- Sliding member of a sprung foot; it also moves the rod of a sensor that reads the foot's load.
- Datum: the guide's upper face; distances run downward, with the foot extended.
- Guide: plastic, 21 mm bore, 69 mm long, in a tube of 24 mm bore above it. The plunger hangs on the datum face and moves up 15 mm.
- Spring: 16 mm outside, lower end at 24 mm, 10 to 82 N. Inside it is a 9.5 mm sensor, whose M3 rod screws in at its lower end.
- Foot: male thread M18 x 1, 8 mm long, from a collar at 86 mm.
- A fixed dog, 1.9 mm across and 1 mm long, points in at 51 mm and must stop rotation but not the stroke.
- Side load: 28 N at the sole, 71 mm below the guide.
- Some dust; no lubrication.
- 12 each year.

A long round rod, bored from both ends, is lathe work. Aluminium 6061-T6 is light, and anodising gives it a hard skin to run dry in plastic. The rod is 20.92 mm, 0.08 mm under the guide's bore.

A 23 mm head, 3 mm thick, hangs on the guide and passes the 24 mm tube. From above, a 17 mm bore takes the spring down to a floor at 24 mm, so spring and sensor nest inside the plunger and the leg stays short. The floor is 4 mm thick and threaded M3, so the rod follows the foot directly.

Below the floor the rod is hollow again and ends in the M18 x 1 thread. The wall there is 1.5 mm; 28 N x 71 mm over 406 mm³ is about 5 MPa.

The dog runs in a slot 2 mm wide, 1 mm deep and 18 mm long. With a 1.9 mm dog and 15 mm of stroke, about 0.5 mm stays free at each end, so the small screw never takes the stop's blow.

CAD program (build123d, mm):

```python
"""Plunger. The underside of its head lies on z = 0; the spring stands in it on a floor, into which the potentiometer's rod is screwed."""

from build123d import *

FINE = 1
LEAD = 0.3  # lead-in chamfer
DOG = (1.9, 1)
DOG_HOLE = 2
SHANK_END = 118
PLUNGER_D = 21
STROKE = 15
SHANK_LIP = (21.6, 2)
BUSH_L = 69
PLUNGER_PLAY = 0.08
PLUNGER_HEAD, PLUNGER_THREAD, PLUNGER_THREAD_L = (23, 3), 18, 8
PLUNGER_FLOOR = 4
BUSH_TOP = SHANK_END - SHANK_LIP[1] - BUSH_L
KEY_S = 98
KEY_SLOT = (STROKE + DOG_HOLE + 1, DOG_HOLE)
SPRING_L = 49
SPRING_SEAT = (17, 22)
SPRING_END = SPRING_SEAT[1] + SPRING_L
GAUGE_ROD = 3
FOOT_TOP = SHANK_END + STROKE


def turned(*points):
    """The half section of a round piece about z, from (diameter, z) corners."""
    with BuildSketch(Plane.XZ) as section:
        Polygon(*[(d / 2, z) for d, z in points], align=None)
    return section.sketch


def rim(part, d, z):
    """The round edge of that diameter at that height."""
    return part.edges().filter_by(GeomType.CIRCLE).filter_by(lambda e: abs(e.radius - d / 2) < 1e-3 and abs(e.arc_center.Z - z) < 1e-3)


rod, end, top, bore = PLUNGER_D - PLUNGER_PLAY, FOOT_TOP - BUSH_TOP, -PLUNGER_HEAD[1], PLUNGER_THREAD - FINE
thread, floor = end - PLUNGER_THREAD_L - 2 * FINE, SPRING_END - BUSH_TOP
with BuildPart() as plunger:
    revolve(turned((GAUGE_ROD, floor), (SPRING_SEAT[0], floor), (SPRING_SEAT[0], top), (PLUNGER_HEAD[0], top), (PLUNGER_HEAD[0], 0), (rod, 0), (rod, end),
                   (PLUNGER_THREAD, end), (PLUNGER_THREAD, thread), (bore, thread), (bore, floor + PLUNGER_FLOOR), (GAUGE_ROD, floor + PLUNGER_FLOOR)))
    chamfer(rim(plunger, rod, end) + rim(plunger, PLUNGER_HEAD[0], top), LEAD)
    with BuildSketch(Plane((0, rod / 2, KEY_S + STROKE / 2 - BUSH_TOP), (0, 0, 1), (0, 1, 0))):
        SlotOverall(*KEY_SLOT)
    extrude(amount=-DOG[1], mode=Mode.SUBTRACT)

result = plunger.part
```
